This part closes the rear of a 20 mm air cylinder and serves as the piston's rear stop. Datum: the plane where it rests on its retaining ring; forward is into the bore.
- Bore 20 H8, widening over its last 0.9 mm to 20.8 mm at a shoulder 1.4 mm forward; from there to the rear the opening is 22 mm.
- Retaining ring DIN 472, 22 x 1, behind the datum, with 14.6 mm free between its lugs. The housing ends 2.9 mm behind the datum.
- Stop plane 5.4 mm forward, struck by a 17 mm soft ring with 900 N.
- The piston's hub, 9 mm across, and the rod's tail pass the stop plane, the tail by 2.8 mm as the soft ring touches and by up to 4.2 mm when an overload squeezes that ring.
- Sealed with an O-ring 17.5 x 1.5 at up to 1.05 MPa.
- 20,000 needed each year.

Everything here is round and the wall is short, so I turn it from 6061-T6 bar, the bore side first and the boss after parting.

A 21.9 mm flange, 1.2 mm thick, sits between shoulder and ring with 0.2 mm of play, so it always goes in. The 19.92 mm plug ahead of it carries the O-ring in a 17.6 mm groove, which squeezes the cord from 1.5 to 1.2 mm. That groove's floor is wider than the 17 mm soft ring, so the blow lands over solid metal.

A 10 mm well, 4.6 mm deep, takes hub and tail. It would leave a floor of only 0.8 mm; an 11.5 mm boss behind it, standing in the free space within the retaining ring, brings that to 2.5 mm. The boss ends 1.2 mm inside the housing. The corners at boss, plug and well have 0.4 mm radii.

The model, in CadQuery:

```python
"""Rear cover. From the face that bears on the snap ring at z = 0, into the bore."""

import cadquery as cq

BORE, STROKE = 20, 25
STROKE_SPARE = 0.3  # the stroke is held to +1/0, so the stops stand this much further apart
TRAVEL = STROKE + STROKE_SPARE
BODY_L = 46 + STROKE
WALL = 18
MOUTH_D = 22
RING_EDGE = 1.9
EDGE = 0.3
CORNER_R = 0.4
BUMPER_T = 3
PISTON_L = 13.4
HUB_D = 9
PISTON_AT = WALL + TRAVEL + BUMPER_T  # its front face, retracted
COVER_D, FLANGE_D, FLANGE_T = BORE - 0.08, MOUTH_D - 0.1, 1.2
COVER_GROOVE_D, COVER_GROOVE_AT, COVER_GROOVE_W = 17.6, 2.5, 2
WELL_D, WELL_FLOOR, BOSS_D, BOSS_H = HUB_D + 1, 0.8, 11.5, 1.7
RING_T = 1
COVER_AT = BODY_L - RING_EDGE - RING_T  # the face that bears on the snap ring
COVER_L = COVER_AT - PISTON_AT - PISTON_L - BUMPER_T  # its inner face is the rear stop


def round_step(d, z0, z1):
    """A cylinder on the z axis, from z0 to z1."""
    return cq.Workplane("XY", origin=(0, 0, z0)).circle(d / 2).extrude(z1 - z0)


def ring_groove(d_floor, d_out, z0, width):
    """The ring to cut for a square groove from z0 upward."""
    return cq.Workplane("XY", origin=(0, 0, z0)).circle(d_out / 2).circle(d_floor / 2).extrude(width)


def circles_at(part, *places):
    """The circular edges about the z axis at the given (height, diameter) places."""
    return part.edges("%CIRCLE").filter(
        lambda e: any(abs(e.radius() - d / 2) < 1e-3 and abs(e.Center().z - z) < 1e-3 for z, d in places)
    )


cover = (
    round_step(BOSS_D, -BOSS_H, 0)
    .union(round_step(FLANGE_D, 0, FLANGE_T))
    .union(round_step(COVER_D, FLANGE_T, COVER_L))
    .cut(ring_groove(COVER_GROOVE_D, MOUTH_D, COVER_GROOVE_AT, COVER_GROOVE_W))
    .cut(round_step(WELL_D, WELL_FLOOR, COVER_L))  # room for the rod's tail
)
cover = circles_at(cover, (-BOSS_H, BOSS_D), (FLANGE_T, FLANGE_D), (COVER_L, COVER_D), (COVER_L, WELL_D)).chamfer(EDGE)
cover = circles_at(cover, (0, BOSS_D), (FLANGE_T, COVER_D), (WELL_FLOOR, WELL_D)).fillet(CORNER_R)

result = cover
```
